In a serving robot's hand, balls queue in a duct that leans 23° from vertical. This part must let one through at a time, hold back the rest, and push the free ball sideways into two rollers.

Datum: the gate motor's axis at the underside of its plate, z up along the axis, mm.
- Balls are 40 across. The duct, 44 bore, runs parallel to the axis at a distance of 54. The lowest ball's centre is at z −38.
- The chamber has a slot for the part, 6.6 high about z −36 and 120 across.
- The core of one roller, 11 across, stands 65.6 from the axis, with a gap 7 high at z −36.
- The motor shaft is 4 across with a flat, and reaches z −15. It gives 0.3 N m and 600°/s.
- The queue presses down with up to 30 N and must not turn the part.
- One ball in under 0.3 s; 200 a year.

A flat wheel with four open pockets passes one ball per quarter turn, 0.15 s at full speed. The queue presses along the axis, so it has no lever to turn the wheel.

The pockets are 43 mm wide and centred 54 mm out, under the duct. The wheel is 5 mm thick, which leaves 0.8 mm above and below in the slot. Its radius of 59 mm ends 1.1 mm short of the roller's core. Tooth corners are rounded to 3 mm.

A tooth is 33 mm wide at its neck. With 30 N at its rim, 21 mm further out, it sees 630 / (33 × 5² / 6) = 4.6 MPa, low for PA12.

The hub rises to the motor, 16 mm across, and spreads to 25.5 mm at the wheel's top face. Its bore has a flat that takes the torque. An M3 set screw in a brass insert holds it axially, since a thread in nylon would wear. Powder printing makes wheel, hub and D-shaped bore in one piece.

The model, in FreeCAD:

```python
"""Gate wheel."""

import math
import FreeCAD as App
import Part
from FreeCAD import Vector

BOND = 0.1
PORT_Y = -489
DUCT_Y = -435
TOSS_DROP = 36
TOSS_PLATE_T = 4.76
GATE_R, GATE_T, GATE_HUB_D, GATE_HUB_TOP, GATE_SCREW_Z = 59, 5, 16, -3.5, -10  # a tooth pushes the ball 2 past the start of the nip
GATE_SHAFT = (4, 20)
POCKETS = 4
POCKET_W = 43

BACK = Vector(0, 1, 0)
CLEARANCE = {3: 3.4, 4: 4.5, 5: 5.5, 6: 6.6, 10: 11}
INSERT_L = {3: 4, 4: 8}

FLAT_DEPTH = 0.5


def make_gate_wheel():
    """A quarter turn passes one ball, and no push on the queue turns it."""
    (shaft, length), pocket_r = GATE_SHAFT, DUCT_Y - PORT_Y
    bottom = -TOSS_DROP - GATE_T / 2
    half_w = POCKET_W / 2

    wheel = Part.makeCylinder(GATE_R, GATE_T, Vector(0, 0, bottom))
    start, end = Vector(pocket_r, half_w, bottom), Vector(pocket_r, -half_w, bottom)
    arc = Part.Arc(start, Vector(pocket_r - half_w, 0, bottom), end).toShape()
    sides = Part.makePolygon([
        end,
        Vector(pocket_r + GATE_R, -half_w, bottom),
        Vector(pocket_r + GATE_R, half_w, bottom),
        start,
    ])
    pocket = Part.Face(Part.Wire([arc] + sides.Edges)).extrude(Vector(0, 0, GATE_T))
    for k in range(POCKETS):
        wheel = wheel.cut(pocket.rotated(Vector(0, 0, 0), Vector(0, 0, 1), k * 360 / POCKETS))
    corners = [
        e for e in wheel.Edges
        if e.BoundBox.ZLength > GATE_T / 2
        and math.hypot(e.CenterOfMass.x, e.CenterOfMass.y) > GATE_R - 0.01
    ]
    wheel = wheel.makeFillet(3, corners)

    profile = Part.makePolygon([
        Vector(0, 0, -TOSS_DROP),
        Vector(GATE_HUB_D / 2 + 6, 0, -TOSS_DROP),
        Vector(GATE_HUB_D / 2, 0, 12 - TOSS_DROP),
        Vector(GATE_HUB_D / 2, 0, GATE_HUB_TOP),
        Vector(0, 0, GATE_HUB_TOP),
        Vector(0, 0, -TOSS_DROP),
    ])
    hub = Part.Face(profile).revolve(Vector(0, 0, 0), Vector(0, 0, 1), 360)
    wheel = wheel.fuse(hub).removeSplitter()

    # for the motor's flatted shaft
    bore = Part.makeCylinder(shaft / 2 + BOND, length - TOSS_PLATE_T, Vector(0, 0, TOSS_PLATE_T - length))
    flat_y = FLAT_DEPTH - BOND - shaft / 2
    bore = bore.common(Part.makeBox(2 * shaft, shaft - flat_y, length, Vector(-shaft, flat_y, -length)))
    wheel = wheel.cut(bore)

    screw_at = Vector(0, -GATE_HUB_D / 2, GATE_SCREW_Z)
    gate_insert = Part.makeCylinder(4 / 2, INSERT_L[3] + 0.5, screw_at, BACK)
    screw = Part.makeCylinder(CLEARANCE[3] / 2, GATE_HUB_D / 2 - 1, screw_at, BACK)
    return wheel.cut(gate_insert.fuse(screw))


result = make_gate_wheel()
Part.show(result)
```
